Design the cylindrical body of a 30 kW alternator, which holds the stator core and keeps it concentric with the rotor across a 1 mm air gap. Taking x from its drive-end face, the body is 420 mm long; the core, 320.16 mm in diameter, sits from x = 70 to 330, and a casting at each end enters the bore with a register 319.9 mm in diameter and 5 mm long. Flange rings with M10 holes on a 358 mm circle, feet and a terminal box on top are attached to the outside, which must stay under 345 mm. The winding's leads rise into the box near x = 360. The core's torque reaction reaches 229 N m. We build 400 a year.

Concentricity decides how this is made. Plate of S235 is rolled and welded into a tube, and the rings, feet and box are welded on. After stress relief it is bored and faced on a vertical lathe. One 320 mm bore then locates the core and both end castings, and welding distortion is cut away.

The finished wall is 6.35 mm, which makes the outside 332.7 mm and leaves the M10 holes clear. The core is 0.16 mm larger than the bore and is held by the press fit alone. Taking the core as rigid, the hoop stress is 210,000 × 0.16 / 320 = 105 MPa, under half the yield.

Each end of the bore opens by 0.5 mm on the radius over 1.5 mm, to lead the core in. An opening 50 mm along the axis and 64 mm round the shell, centred at x = 360, lies above the end turns, so the leads go straight up.

The part in FreeCAD (millimetres):

```python
"""Stator shell. Rolled, welded and bored with a lead-in for the core; the leads rise through it into the terminal box."""

import math
import FreeCAD as App
import Part
from FreeCAD import Vector

PX = Vector(1, 0, 0)
SHELL_T = 6.35
ADAPTOR_L = 105
SHELL_L = 420
STATOR_D = 320
LEAD_HOLE = (50, 64)
SHELL_R = STATOR_D / 2 + SHELL_T
LEAD_X = 465


def turned(profile, start=0, angle=360):
    """Revolves a profile of (place along the axis, radius) about the X axis."""
    points = [Vector(x, r, 0) for x, r in profile]
    face = Part.Face(Part.makePolygon(points + points[:1]))
    face.rotate(Vector(0, 0, 0), PX, start)
    return face.revolve(Vector(0, 0, 0), PX, angle)


SHELL_BORE = [(0, STATOR_D / 2 + 0.5), (1.5, STATOR_D / 2), (SHELL_L - 1.5, STATOR_D / 2), (SHELL_L, STATOR_D / 2 + 0.5)]

length, width = LEAD_HOLE
arc = math.degrees(width / SHELL_R)
shell = turned([*SHELL_BORE, (SHELL_L, SHELL_R), (0, SHELL_R)])

x0 = LEAD_X - ADAPTOR_L - length / 2
x1 = x0 + length
r0, r1 = SHELL_R - 2 * SHELL_T, SHELL_R + 2 * SHELL_T
lead_hole = turned([(x0, r0), (x1, r0), (x1, r1), (x0, r1)], 90 - arc / 2, arc)

result = shell.cut(lead_hole)
Part.show(result)
```
